Design the middle gear of a small two-stage toy drive. An acetal motor pinion drives it, and it drives an acetal wheel on the axle; each stage is to reduce 4:1. Teeth are module 0.5, 20°.

Measured along the shafts from the case's inner wall on the motor side, in mm:

- Pinion, 8 teeth, its profile shifted out by 0.45 module: from 3.9 to 7.4, at 10.05 centre distance.
- Axle wheel, 36 teeth, its profile shifted in by 0.45 module: from 0.6 to 3.6, at 11.3 centre distance. Its hub, 4.4 across, runs on to 7.9.
- Opposite case wall: at 8.2. The case leaves a radius of 8.8.
- Fixed steel pin, 2.0 across, on which the gear runs.

The pinion brings up to 1.45 mN·m, and the gear turns at 2,500 rpm in silicone grease. 400,000 a year.

The ratios settle the teeth: 8 x 4 = 32 on the driven side and 36/4 = 9 on the driving side.

Nylon is chosen because both neighbours are acetal, and unlike plastics wear less on each other. Moulding makes both sets of teeth in one piece, so nothing can slip between them.

The nine small teeth are shifted out by 0.45 module, which matches the axle wheel and almost removes their undercut. They are 3.9 mm wide, so the 3 mm wheel stays in mesh as both float. At 90 % efficiency they pass on 1.45 x 4 x 0.9 = 5.2 mN·m, or 2.3 N at the pitch circle, about 5 MPa at the root.

The large teeth, shifted in to suit the pinion, are 3 mm wide. Their tips lie at a radius of 8.35 mm, clear of the case and 0.75 mm from the axle wheel's hub. The web is cored by 0.8 mm on both faces. A 4.4 mm hub brings the length to 7.6 mm between the walls, and the 2.2 mm bore runs freely on the pin.

CAD program (build123d, mm):

```python
"""Compound gear. z = 0 is the free end of its small teeth, 0.3 mm from the case's inner wall on the motor side when the gear is midway in its play; z runs away from that wall."""

import math
from build123d import *

DRAFT = 1
MODULE = 0.5
SHIFT = 0.45
BIG_TEETH = 32
SMALL_TEETH = 9
RUN_BORE = 2.2
GEAR_L = 7.6
GEAR_W = 3
SMALL_W = 3.9
GEAR_HUB_D = 4.4


def drafted(sketch, amount, mode=Mode.ADD, draft=DRAFT):
    """Extrudes a sketch along its normal, or against it, narrowing by the draft."""
    solids = []
    for face in sketch.faces():
        plane = Plane(face.center(), z_dir=face.normal_at())
        prism = Solid.extrude_taper(plane.to_local_coords(face), (0, 0, abs(amount)), draft)
        solids.append((prism if prism.center().Z * amount > 0 else prism.mirror(Plane.XY)).moved(plane.location))
    return add(solids, mode=mode)


def bosses(points, d, root, tip, mode=Mode.ADD, draft=0.6, plane=Plane.XY):
    """Bosses or cored holes, d across at the root, that narrow to the tip."""
    with BuildSketch(plane.offset(root)) as plan:
        with Locations(*points):
            Circle(d / 2)
    return drafted(plan.sketch, tip - root, mode, draft) if draft else extrude(plan.sketch, tip - root, mode=mode)


def teeth(count, z):
    """A 20 degree involute gear's outline at height z, with a tooth toward +y. Pinions are shifted out, and wheels in."""
    way, angle = 1 if count < 17 else -1, math.radians(20)
    pitch = MODULE * count / 2
    base, tip, root = pitch * math.cos(angle), pitch + MODULE * (1 + way * (SHIFT - 0.15)), pitch + MODULE * (way * SHIFT - 1.25)
    involute = lambda a: math.tan(a) - a
    half = lambda r: (math.pi / 2 + 2 * way * SHIFT * math.tan(angle) - 0.04) / count + involute(angle) - involute(math.acos(min(base / r, 1)))
    start = max(base, root + 0.15)
    radii = [root, start, start + 0.4 * (tip - start), tip]
    polar = lambda r, a: (-r * math.sin(a), r * math.cos(a))
    with BuildSketch(Plane.XY.offset(z)) as outline:
        with BuildLine():
            for k in range(count):
                middle, step = 2 * math.pi * k / count, 2 * math.pi / count
                up, down = ([polar(r, middle + s * half(max(r, start))) for r in radii] for s in (-1, 1))
                for flank in (up, down):
                    Line(*flank[:2])
                    ThreePointArc(*flank[1:])
                Line(up[-1], down[-1])
                Line(down[0], polar(root, middle + step - half(start)))
        make_face()
    return outline.sketch


def bore(d, length):
    """A through bore along z with a lead-in at z = 0."""
    bosses([(0, 0)], d, 0, length, Mode.SUBTRACT, 0)
    bosses([(0, 0)], d + 0.4, 0, 0.35, Mode.SUBTRACT, 35)


def dish(z, width, count):
    """Cores a wheel out on both faces, between its hub and its rim."""
    for face, deep in ((z, 0.8), (z + width, -0.8)):
        with BuildSketch(Plane.XY.offset(face)) as web:
            Circle(MODULE * count / 2 - 2.3)
            Circle(3.1, mode=Mode.SUBTRACT)
        extrude(web.sketch, deep, mode=Mode.SUBTRACT)


with BuildPart() as gear:
    extrude(teeth(SMALL_TEETH, 0), SMALL_W)
    extrude(teeth(BIG_TEETH, SMALL_W), GEAR_W)
    dish(SMALL_W, GEAR_W, BIG_TEETH)
    bosses([(0, 0)], GEAR_HUB_D, SMALL_W + GEAR_W, GEAR_L)
    bore(RUN_BORE, GEAR_L)

result = gear.part
```
